Two fingers turn this screw to open a burette's pinch valve drop by drop, and it has to stay where it is left. It runs in a brass nut, 6.6 mm long overall and fixed in a yoke. From the nut's outer face, the valve's button lies 8.6 mm inward when shut and must be pushed to 13.6 mm, and no further, against a spring that rises to about 18 N. Backed out, the screw must clear the shut button so that the yoke can fold, yet never come out of the nut. The shop moulds no thread finer than 0.75 mm pitch. Indoor use, wiped with ethanol; 5,000 a year.

Fine control asks for the finest pitch allowed, so the thread is M4.5 × 0.75: 5 mm of button travel takes 6.7 turns. PA6 is tough and runs well in brass. At 18 N the core, about 3.6 mm across, carries 18 / 10 = 1.8 MPa.

The knob is 16 mm across with 48 fine flutes for two fingers. Behind it an 8 mm hub, 6 mm long, lands on the nut and ends the travel. From the hub to the end is 13.6 mm, exactly the open position.

The far end is a pad 7 mm across and 1.3 mm thick. It spreads the push on the button and cannot pass the nut, so it is formed by hot-staking the tip after fitting. Fully backed out, it clears the shut button by 0.7 mm. A hollow in the knob's face keeps the thick hub from sinking.

The model, in CadQuery:

```python
"""Micro screw. From the hub's face, with the shank along Z. Its tip is staked into the pad once it is through the insert."""

import cadquery as cq

PIN_X = -6
BUTTON_FRONT = -22
YOKE_REACH = 23
SCREW_D = 4.5
INSERT_L = 6
FLANGE_T = 0.6
KNOB_D, KNOB_T, KNOB_CROWN, FLUTES, HUB_D, HUB_L, PAD_D, PAD_T = 16, 3.5, 0.5, 48, 8, 6, 7, 1.3
INSERT_X, PAD_X = PIN_X - YOKE_REACH - INSERT_L, BUTTON_FRONT - PAD_T
HUB_X = INSERT_X - FLANGE_T  # the hub lands on the flange before the button bottoms
SHANK_L = PAD_X - HUB_X


def turned(*points):
    """A solid about Z from (r, z) corners; a third number rounds that corner."""
    corners = [p[:2] for p in points]
    section = cq.Sketch().polygon(corners + corners[:1])
    for r, z, radius in (p for p in points if len(p) == 3):
        section = section.reset().vertices(cq.selectors.NearestToPointSelector((r, z, 0))).fillet(radius)
    return cq.Workplane("XZ").placeSketch(section.reset()).revolve(360, (0, 0, 0), (0, 1, 0))


def knob_core():
    # The hollow in the knob's face that keeps the hub from sinking
    return turned((0, -2), (1.7, -2, 0.5), (1.9, -HUB_L - KNOB_T - 1), (0, -HUB_L - KNOB_T - 1))


tip_d = PAD_D

knob, hub, shank, face, end = KNOB_D / 2, HUB_D / 2, SCREW_D / 2, -HUB_L - KNOB_T, SHANK_L + PAD_T * (PAD_D / tip_d) ** 2
screw = turned((0, face - KNOB_CROWN), (hub, face - KNOB_CROWN), (knob - 0.05, face, 0.4), (knob, -HUB_L), (hub + 0.1, -HUB_L, 0.5), (hub, 0, 0.3),
               (shank, 0, 0.4), (shank, SHANK_L), (tip_d / 2, SHANK_L), (tip_d / 2 - 0.05, end, 0.4), (0, end))
flutes = (
    cq.Workplane("XY", origin=(0, 0, -HUB_L))
    .polarArray(knob + 0.05, 180 / FLUTES, 360, FLUTES)
    .circle(0.33)
    .extrude(-KNOB_T - KNOB_CROWN)
)

result = screw.cut(flutes).cut(knob_core())
```
